Design the driven wheel of the spur pair in a robot's wrist, 1,500 a year. It takes up to 20 N m to its layshaft, both ways, at up to 420 rpm in grease.

The pinion has 18 teeth of module 0.8, 20° pressure angle, 38 mm from the layshaft's axis. The pair must reduce by at least 4.2.

Levels count outward from the layshaft's shoulder, which is 26 mm across. The shaft's seat is plain, ground to 18.04 mm, and 5.5 long. The pinion's teeth span −0.5 to 7. The gear room is 65 mm across, with its floor at −1 and its cover at 7. The layshaft's bearing, 28 mm across, stands out of that cover to 5.5. The wheel goes on before any bearing. Our shop can't finish flanks after hardening.

Module and centre distance settle the teeth: 2 × 38 / 0.8 − 18 = 77, a ratio of 4.28. The tips are 63.2 mm across, which leaves 0.9 mm in the room.

At 20 N m the tooth force is 20 / 0.0308 = 650 N. On a 6 mm face that bends a tooth with roughly 310 MPa, so I take 16MnCr5, hobbed and case-hardened 0.3 deep. The flanks stay as quenched, so each tooth is cut 0.048 mm thin to leave room for distortion.

There is no space for screws or a key. The bore is ground to 18.00, a 0.04 mm press. With about 207 MPa of pressure, a friction of 0.12 and 4.4 mm of contact it holds some 55 N m.

The rim is 6 mm thick, 1 mm short of the cover. Within 30 mm across, the outer face is sunk to 5, so the wheel clears the bearing by 0.5 mm.

CAD program (FreeCAD, mm):

```python
"""Twist spur wheel, about Z. The layshaft's shoulder, level 0, lies at z = 50, and +z points outward."""

import math

import FreeCAD as App
import Part
from FreeCAD import Vector


PRESSURE = math.radians(20)
BACKLASH = 0.06


def half_tooth(module, teeth, r, backlash):
    """Half the angle that a tooth takes at radius r."""
    angle = math.acos(min(module * teeth / 2 * math.cos(PRESSURE) / r, 1))
    return (math.pi / 2 - backlash) / teeth + math.tan(PRESSURE) - PRESSURE - math.tan(angle) + angle


def spur(module, teeth, start, end):
    """A toothed blank about Z, one tooth on +x."""
    pitch = module * teeth / 2
    root, tip = pitch - 1.25 * module, pitch + module

    def point(k, side, r):
        angle = 2 * math.pi * k / teeth + side * half_tooth(module, teeth, r, BACKLASH)
        return Vector(r * math.cos(angle), r * math.sin(angle), start)

    edges = []
    for k in range(teeth):
        edges += [
            Part.Arc(point(k, -1, root), point(k, -1, pitch), point(k, -1, tip)).toShape(),
            Part.LineSegment(point(k, -1, tip), point(k, 1, tip)).toShape(),
            Part.Arc(point(k, 1, tip), point(k, 1, pitch), point(k, 1, root)).toShape(),
            Part.LineSegment(point(k, 1, root), point(k + 1, -1, root)).toShape(),
        ]
    return Part.Face(Part.Wire(edges)).extrude(Vector(0, 0, end - start))


SPUR_MODULE = 0.8
SPUR_WHEEL = 77
WHEEL_TEETH = (50, 56)
LAY_SEAT = 18
HUB_RADIUS = 15
HUB_TOP = WHEEL_TEETH[1] - 1
CHAMFER = 0.3

wheel = spur(SPUR_MODULE, SPUR_WHEEL, *WHEEL_TEETH)

# The bore, chamfered at both ends, and the recess above the hub
bottom, top = WHEEL_TEETH
seat = LAY_SEAT / 2
profile = [
    (0, bottom),
    (seat + CHAMFER, bottom),
    (seat, bottom + CHAMFER),
    (seat, HUB_TOP - CHAMFER),
    (seat + CHAMFER, HUB_TOP),
    (HUB_RADIUS, HUB_TOP),
    (HUB_RADIUS, top),
    (0, top),
    (0, bottom),
]
section = Part.Face(Part.makePolygon([Vector(r, 0, z) for r, z in profile]))
wheel = wheel.cut(section.revolve(Vector(0, 0, 0), Vector(0, 0, 1), 360))

result = wheel
Part.show(result)
```
